- Forms the wall round the open top of a shelf rack that a driverless truck carries.
- Datum: underside of the rack's upper frame, an 800 mm square of 30 mm stainless tube that is TIG welded.
- A 1.2 mm floor sheet lies on the frame. Six open cartons, 228 mm tall, stand on it.
- Friction holds the cartons in a normal stop; the rim only catches one that is nudged.
- Pickers lift the cartons out by hand, so at least half of their height must stay free.
- It should hide the frame's tubes and leave no sharp gap at a corner.
- 300 racks a year.

Four flat strips would mean four welded corners. One L-shaped piece covers two sides with a single bend, and the same piece turned by half a turn covers the other two, so there is one drawing and only two corner joints. At each joint one piece ends 1.2 mm short and butts on the inside of the other, which closes the corner without a mitre.

The material is 1.2 mm 304, laser cut and bent. It welds to the stainless frame without a change of filler, and passivation finishes both together.

The strip is 128 mm tall. Its lowest 31 mm cover the tubes and the floor's edge and give the welds something to hold. The other 97 mm stand above the floor, which leaves 131 mm of each carton free for the hands. Its inner faces lie on the frame's 800 mm, so the outside measures 802.4.

The pickers' hands and forearms pass right over the top edge. Left as the laser cuts it, square and only 1.2 mm thick, it could cut them. So before the strip is bent, both sides of that edge are deburred and rounded to 0.5 mm, which leaves 0.2 mm flat between them. The strip's ends stay square for the welds, and after welding the tops of the two corner joints are dressed smooth to the same round.

CAD program (build123d, mm):

```python
"""Tray rim. Two sides of the rim; its end butts on the start of the other."""

from build123d import *

RACK = 800
TRAY_H = 128
TRAY_T = 1.2
TRAY_EDGE_R = 0.5  # both sides of the top edge, where hands and forearms pass
TRAY = RACK + 2 * TRAY_T


def bent_section(plane, points, thickness, radius):
    """Sheet along a line of corners, its thickness to the left; radius is the inner bend radius."""
    spots = [Vector(p) for p in points]
    lefts = [Vector(a.Y - b.Y, b.X - a.X).normalized() for a, b in zip(spots, spots[1:])]
    mitres = [lefts[0], *((a + b) / (1 + a.dot(b)) for a, b in zip(lefts, lefts[1:])), lefts[-1]]
    backs = [s + m * thickness for s, m in zip(spots, mitres)]
    with BuildSketch(plane) as section:
        with BuildLine():
            Polyline(*spots, *backs[::-1], close=True)
        make_face()
        for k in range(1, len(spots) - 1):
            outer, inner = (spots[k], backs[k]) if lefts[k - 1].cross(lefts[k]).Z > 0 else (backs[k], spots[k])
            fillet(section.vertices().sort_by_distance(outer)[0], radius + thickness)
            fillet(section.vertices().sort_by_distance(inner)[0], radius)
    return section.sketch


half = TRAY / 2
with BuildPart() as rim:
    extrude(bent_section(Plane.XY, [(-half, -half), (half, -half), (half, RACK / 2)], TRAY_T, TRAY_T), TRAY_H, dir=(0, 0, 1))
    top = rim.edges().group_by(Axis.Z)[-1]
    fillet([e for e in top if e.length > 1.1 * TRAY_T], TRAY_EDGE_R)  # the two short ends stay square for the corner welds

result = rim.part
```
